- Rear end of an IP65 servo motor: carries bearing, resolver and two cable receptacles. 1,500 a year.
- Datum: joint with the housing, plus rearward; Y to the receptacles.
- Housing: bore 100 H7; four M5 × 40 screws at (±53.2, ±26), 10.5 in.
- Bearing 6203 (40 × 12) from 6.5, free to slide; wave washer and 40 mm shim behind it, 2.4 together. Load 150 N.
- End turns: radii 30.7 to 43.6, up to 10.8.
- Resolver: flange 52.4 × 4 from 24.5, held at radius 31.5 by three M4 screws.
- Receptacles at 38.3, X = ±25.4: bores 29 and 24; M3 screws on 31.8 and 27 mm squares.
- Winding plug, 13.8 × 12.2, passes rearward. Two lead sockets and an earth lug need M4 screws.
- Cover: joint at 64.5, spigot 89.96 × 7, three M5 at radius 50.5.
- Plugged 1/16 NPT openings above and below.

One wall can carry both bearing and resolver, so a 10 mm web crosses the bell from 17.5 to 27.5, with the bearing on its front and the resolver on its back. The shape has fins, a hub and a pad, which suits a gravity die casting in A356. Fits are turned and the pad is milled.

The hub is 52 mm across and starts at 6, inside the ring of end turns, which saves length. Its seat is 40.017 mm, so the bearing can slide. The resolver's pilot is 3 mm deep and leaves its 4 mm flange 1 mm proud for clamping.

A flat pad about 98 mm wide takes both receptacles, and their wells run 32 mm deep into the resolver's room. The pad fills the top, so the housing screws go into the side ribs, in holes sunk 35 mm from the rear. A 22 × 16 mm window at 45° lets the winding's plug through. Fins cover the other three faces.

The model, in build123d:

```python
"""Rear bell. Z runs rearward from the motor's mounting face, so the joint with the housing, the brief's datum, lies at Z = 220.5."""

import functools
import math
from build123d import *

REAR_JOINT = 220.5
COVER_JOINT = 285
LEAD_IN = 0.5
FLANGE_HALF = 62
HALF = 60.5  # axis to a finned face
RIB_OUT = 32.5  # middle of a face to the outer flank of a rib
HOLLOW_R = 27
GROOVES = 7
FIN_PITCH = 5.9
TUBE_R = 55
EDGE_R = 0.5
GROOVE_X = [(k - (GROOVES - 1) / 2) * FIN_PITCH for k in range(GROOVES)]
CAST_R = 2
STOCK = 1.5  # on the machined faces of the castings
REAR_HALF = 58.4
REAR_RIB_OUT = 31.8
REAR_TUBE_R = 54.3
REAR_GROOVE_W = (3.2, 3.7)  # at root and tip; the fins keep their thickness to the rear
PAD_HALF = (50, 48.5)  # at the joint and at the cover
PAD_EDGE_R = 1.5
PAD_END_R = 1
PAD_END_FROM = 36  # the round on the pad's rear edge runs out above the ribs
REAR_ROOM = (46.8, 45.8)  # radius at the mouth and at the web
REAR_HUB = (26, 226.5)  # radius and face
WEB = (238, 248)
WEB_BORE = 33
WINDOW = (22, 16)  # lets the winding's plug through
WINDOW_R = 36
WINDOW_ANGLE = 45
WELL_DEPTH = 32
EARTH_AT = (36, -4)
PAD_SLOPE = math.degrees(math.atan((HALF - REAR_HALF) / (COVER_JOINT - REAR_JOINT)))
STATOR_BORE = 100
COVER_BORE = 90
SPIGOT_L = 7
SPIGOT_PLAY = 0.04
SPIGOT_LEAD = (0.5, 1.2)  # radial and axial
GLAND_DEPTH = 1.15
GLAND_W = 2.15
GLAND_FROM = 2
COVER_SCREW_R = 50.5
COVER_SCREW_START = 30
RIB_SCREW = (53.2, 26)
CORNERS = ((1, 1), (-1, 1), (-1, -1), (1, -1))
REAR_SINK = (9, 35)
REAR_SCREWS = [(i * RIB_SCREW[0], j * RIB_SCREW[1]) for i, j in CORNERS]
PITCH = {3: 0.5, 4: 0.7, 5: 0.8, 6: 1.0}
CLEAR = {3: 3.4, 4: 4.5, 5: 5.5, 6: 6.6}
TAP_DEPTH = {3: 7.5, 4: 10.5, 5: 12.5, 6: 13.5}
DRILL_PAST = 3  # pitches of drilled hole under a blind thread
PLUG_D = 7.6  # midway down the tapped hole, which is 7.9 at its mouth; the taper is drawn parallel
PLUG_PITCH = 0.941
PLUG_DRILL = 6.35
PLUG_L = 7.9
REAR_PLUGS = [(232, 1, 60.6), (232, -1, 59)]
PLUG_DEPTH = 40  # the holes end this far from the axis
SOCKET_STATION = 258.8
SOCKET_X = 25.4
POWER = dict(x=SOCKET_X, shell=35, flange=40, holes=31.8, well=29, ring=8.5, pin=2.4)
SIGNAL = dict(x=-SOCKET_X, shell=28.5, flange=34.5, holes=27, well=24, ring=6.5, pin=1.6)
WINDING_COUPLER = dict(pitch=4.2, length=28, r=34.2, angle=270, way=1)
RESOLVER_COUPLER = dict(pitch=3, length=22, r=34, angle=160, way=-1)
COUPLER_EAR = (9, 2.5, 5)  # width, thickness, socket to screw
REAR_BEARING = (17, 40, 12, 24.4)
FLOAT_PLAY = 0.017  # the middle of G6, in which the rear bearing slides
REAR_BEARING_AT = 227
WAVE = (39.6, 33.2, 0.5, 1.9)  # outside, bore, sheet, working height; it is 3.55 high when free
SHIM = (40, 28, 0.5)  # DIN 988, keeps the wave washer off the aluminium
WAVE_SEAT = REAR_BEARING_AT + REAR_BEARING[2] + WAVE[3] + SHIM[2]
RESOLVER_AT = 245
RESOLVER_FLANGE = (52.4, 4)
RESOLVER_PLAY = 0.02
CLEAT_R = 31.5
CLEAT_START = 90
TOP = (Align.CENTER, Align.CENTER, Align.MAX)


def between(a, b, z, z0, z1):
    """A size that tapers from a at z0 to b at z1."""
    return a + (b - a) * (z - z0) / (z1 - z0)


def polar(r, angle, z=0):
    return Vector(r, 0, z).rotate(Axis.Z, angle)


def turned(points, rounds=()):
    """A solid of revolution from (radius, z) corners; rounds: (corner's number, radius)."""
    with BuildPart() as part:
        with BuildSketch(Plane.XZ) as section:
            Polygon(*points, align=None)
            for k, radius in rounds:
                fillet(section.vertices().sort_by_distance((*points[k], 0))[0], radius)
        revolve(axis=Axis.Z)
    return part.part


def tapped(size, depth=None):
    """A blind tapped hole from z = 0 downward, with the drill's run-on and point."""
    depth = depth or TAP_DEPTH[size]
    core, drilled = (size - PITCH[size]) / 2, depth + DRILL_PAST * PITCH[size]
    return turned([(0, 0), (size / 2, 0), (size / 2, -depth), (core, -depth), (core, -drilled), (0, -drilled - 0.6 * core)])


def spigot_line(bore, z, way):
    """The outside of a spigot from its shoulder at z to its end: O-ring groove and lead-in."""
    r = (bore - SPIGOT_PLAY) / 2
    floor = bore / 2 - GLAND_DEPTH
    line = [(r, 0), (r, GLAND_FROM), (floor, GLAND_FROM), (floor, GLAND_FROM + GLAND_W), (r, GLAND_FROM + GLAND_W), (r, SPIGOT_L - SPIGOT_LEAD[1]), (r - SPIGOT_LEAD[0], SPIGOT_L)]
    return [(a, z + way * b) for a, b in line]


def cross_section(half, rib, edge=EDGE_R):
    """The body's outline without its grooves: four faces and four hollow corners."""
    with BuildSketch() as section:
        with BuildLine():
            for k in range(4):
                a, b, c = (Vector(p).rotate(Axis.Z, 90 * k) for p in ((half, -rib), (half, rib), (rib, half)))
                Line(a, b)
                RadiusArc(b, c, HOLLOW_R)
        make_face()
        fillet(section.vertices(), edge)
    return section.sketch


def comb(tube, tip, root_w, tip_w, tip_r, root_r, over=8):
    """The air between the two ribs of a finned face, drawn toward +Y: grooves down to the tube, round fins that end at tip."""
    with BuildSketch() as air:
        corners = []
        for x in GROOVE_X:
            corners += [(x - tip_w / 2, tip), *[(u, math.sqrt(tube**2 - u**2)) for u in (x - root_w / 2, x + root_w / 2)], (x + tip_w / 2, tip)]
        flare = (tip_w - root_w) / 2 * over / (tip - corners[1][1])
        Polygon((corners[0][0] - flare, tip + over), *corners[1:-1], (corners[-1][0] + flare, tip + over), align=None)
        fillet([v for v in air.vertices() if v.Y < tip - 0.1], root_r)
        fillet([v for v in air.vertices() if abs(v.Y - tip) < 1e-6], tip_r)
    return air.sketch


def radial(z, side):
    """A place on the axis whose Z points to the top (1) or the underside (-1)."""
    return Location((0, 0, z), (-90 * side, 0, 0))


def plug_thread_end(face):
    return face - PLUG_L - DRILL_PAST * PLUG_PITCH


def plug_hole(z, side, face):
    """An inspection hole: the thread ends in the wall, and only the tap drill goes through."""
    thread, drill, end, out = PLUG_D / 2, PLUG_DRILL / 2, plug_thread_end(face), FLANGE_HALF + 2
    return radial(z, side) * turned([(0, PLUG_DEPTH), (drill, PLUG_DEPTH), (drill, end), (thread, end), (thread, out), (0, out)])


def plug_relief(over=8):
    """The gap in two fins of the rear bell's underside, round the inspection plug."""
    r, floor = PLUG_D / 2 + 0.7, TUBE_R - 0.5
    return radial(*REAR_PLUGS[1][:2]) * turned([(0, floor), (r, floor), (r + 0.03 * over, floor + over), (0, floor + over)])


def rear_size(at_joint, at_cover, z):
    return between(at_joint, at_cover, z, REAR_JOINT, COVER_JOINT)


def rear_grooves(over=8):
    """The air between the ribs of a finned face of the rear bell, drawn toward +Y, as a side slide forms it."""
    with BuildPart() as grooves:
        for z in (REAR_JOINT - 2 * STOCK, COVER_JOINT + 2 * STOCK):
            with BuildSketch(Plane.XY.offset(z)):
                add(comb(rear_size(TUBE_R + 0.2, REAR_TUBE_R, z), rear_size(HALF - 0.1, REAR_HALF - 0.8, z), REAR_GROOVE_W[0], REAR_GROOVE_W[1], 0.9, 1.2, over))
        loft(ruled=True)
    return grooves.part


@functools.cache
def rear_skin(stock=0):
    """The rear bell's outside as the die forms it, with stock on both ends and on the pad."""
    ends = (REAR_JOINT - stock, COVER_JOINT + stock)
    with BuildPart() as skin:
        for z in ends:
            with BuildSketch(Plane.XY.offset(z)) as section:
                top, wide = rear_size(HALF, REAR_HALF, z), rear_size(*PAD_HALF, z)
                add(cross_section(top, rear_size(RIB_OUT, REAR_RIB_OUT, z), 0.8))
                Rectangle(2 * wide, top + stock, align=(Align.CENTER, Align.MIN))
                corners = [v for v in section.vertices() if abs(abs(v.X) - wide) < 1e-4]
                fillet(corners, PAD_EDGE_R)
        loft(ruled=True)
        with PolarLocations(0, 3, 90, 270):
            add(rear_grooves(), mode=Mode.SUBTRACT)
        add(plug_relief(), mode=Mode.SUBTRACT)
    return skin.part


def rear_room():
    """The cored room in front of the rear bell's web, round the bearing hub."""
    mouth, hub = REAR_JOINT - SPIGOT_L - 2 * STOCK, REAR_HUB[1] - STOCK
    return turned([(0, mouth), (REAR_ROOM[0], mouth), (REAR_ROOM[1], WEB[0]), (REAR_HUB[0] + 0.5, WEB[0]), (REAR_HUB[0], hub), (0, hub)], [(2, CAST_R), (3, CAST_R)])


def rear_bearing_line():
    r = (REAR_BEARING[1] + FLOAT_PLAY) / 2
    return [(r + LEAD_IN, REAR_HUB[1]), (r, REAR_HUB[1] + LEAD_IN), (r, WAVE_SEAT), (WEB_BORE / 2, WAVE_SEAT), (WEB_BORE / 2, RESOLVER_AT)]


def resolver_room_line(stock=0):
    r, seat = COVER_BORE / 2, (RESOLVER_FLANGE[0] + RESOLVER_PLAY) / 2
    return [(r + LEAD_IN, COVER_JOINT), (r, COVER_JOINT - 1.2), (r, WEB[1]), (seat + LEAD_IN, WEB[1]), (seat - stock, WEB[1] - LEAD_IN - stock), (seat - stock, RESOLVER_AT + stock)]


def window_place(z):
    """The middle of the window, with X along its length."""
    return Location(polar(WINDOW_R, WINDOW_ANGLE, z), WINDOW_ANGLE + 90)


def coupler_place(plug):
    """The middle of a plug and its socket on the web, with X toward the plug."""
    return Location(polar(plug["r"], plug["angle"], WEB[1]), plug["angle"] + 90 * plug["way"])


def coupler_screw_at(plug):
    return (coupler_place(plug) * Pos(-plug["length"] / 2 - COUPLER_EAR[2], 0)).position


def web_screws():
    return [(*EARTH_AT, WEB[1]), *(polar(CLEAT_R, CLEAT_START + 120 * k, WEB[1]) for k in range(3)), coupler_screw_at(WINDING_COUPLER), coupler_screw_at(RESOLVER_COUPLER)]


def pad_end():
    """Half the width and the height of the pad where the round on its rear edge begins."""
    z = COVER_JOINT - PAD_END_R
    return rear_size(*PAD_HALF, z), rear_size(HALF, REAR_HALF, z)


def pad_end_round(over=0.01):
    """What the round takes off the pad's rear edge."""
    wide, top = pad_end()
    with BuildPart() as block:
        with BuildSketch(Plane.XY.offset(COVER_JOINT)):
            RectangleRounded(2 * (wide + over), 2 * (top + over), PAD_EDGE_R)
        extrude(amount=-2 * PAD_END_R)
        fillet(block.edges().group_by(Axis.Z)[-1], PAD_END_R)
    with BuildPart() as edge:
        with Locations((0, PAD_END_FROM, COVER_JOINT - PAD_END_R)):
            Box(2 * HALF, HALF, 2 * PAD_END_R, align=(Align.CENTER, Align.MIN, Align.MIN))
        add(block.part, mode=Mode.SUBTRACT)
    return edge.part


def on_pad(x, z=SOCKET_STATION):
    """A place on the connector pad: Z stands square to it, Y points to the drive end."""
    return Location((x, rear_size(HALF, REAR_HALF, z), z), (PAD_SLOPE - 90, 0, 0))


def socket_screws(socket):
    return [(i * socket["holes"] / 2, j * socket["holes"] / 2) for i, j in CORNERS]


with BuildPart() as bell:
    add(rear_skin())
    add(pad_end_round(), mode=Mode.SUBTRACT)
    add(turned([(0, REAR_JOINT), *spigot_line(STATOR_BORE, REAR_JOINT, -1), (0, REAR_JOINT - SPIGOT_L)]))
    add(rear_room(), mode=Mode.SUBTRACT)
    hub = REAR_HUB[0] + 2
    add(turned([(0, REAR_HUB[1] - 2 * STOCK), (hub, REAR_HUB[1] - 2 * STOCK), (hub, REAR_HUB[1]), *rear_bearing_line(), *resolver_room_line()[::-1], (0, COVER_JOINT)]), mode=Mode.SUBTRACT)
    with Locations(*[(x, y, COVER_JOINT) for x, y in REAR_SCREWS]):
        CounterBoreHole(CLEAR[5] / 2, REAR_SINK[0] / 2, REAR_SINK[1], COVER_JOINT - REAR_JOINT + 1)
    with Locations((0, 0, COVER_JOINT)), PolarLocations(COVER_SCREW_R, 3, COVER_SCREW_START):
        add(tapped(5), mode=Mode.SUBTRACT)
    with Locations(*web_screws()):
        Cylinder(2, WEB[1] - WEB[0] + CAST_R, align=TOP, mode=Mode.SUBTRACT)
    with BuildSketch(Plane(window_place(WEB[1]))):
        SlotOverall(*WINDOW)
    extrude(amount=WEB[0] - WEB[1] - CAST_R, mode=Mode.SUBTRACT)
    for socket in (POWER, SIGNAL):
        with Locations(on_pad(socket["x"])):
            r = socket["well"] / 2
            add(turned([(0, 0), (r + LEAD_IN, 0), (r, -LEAD_IN), (r, -WELL_DEPTH), (0, -WELL_DEPTH)]), mode=Mode.SUBTRACT)
            with Locations(*socket_screws(socket)):
                add(tapped(3), mode=Mode.SUBTRACT)
    add([plug_hole(*plug) for plug in REAR_PLUGS], mode=Mode.SUBTRACT)

result = bell.part
```
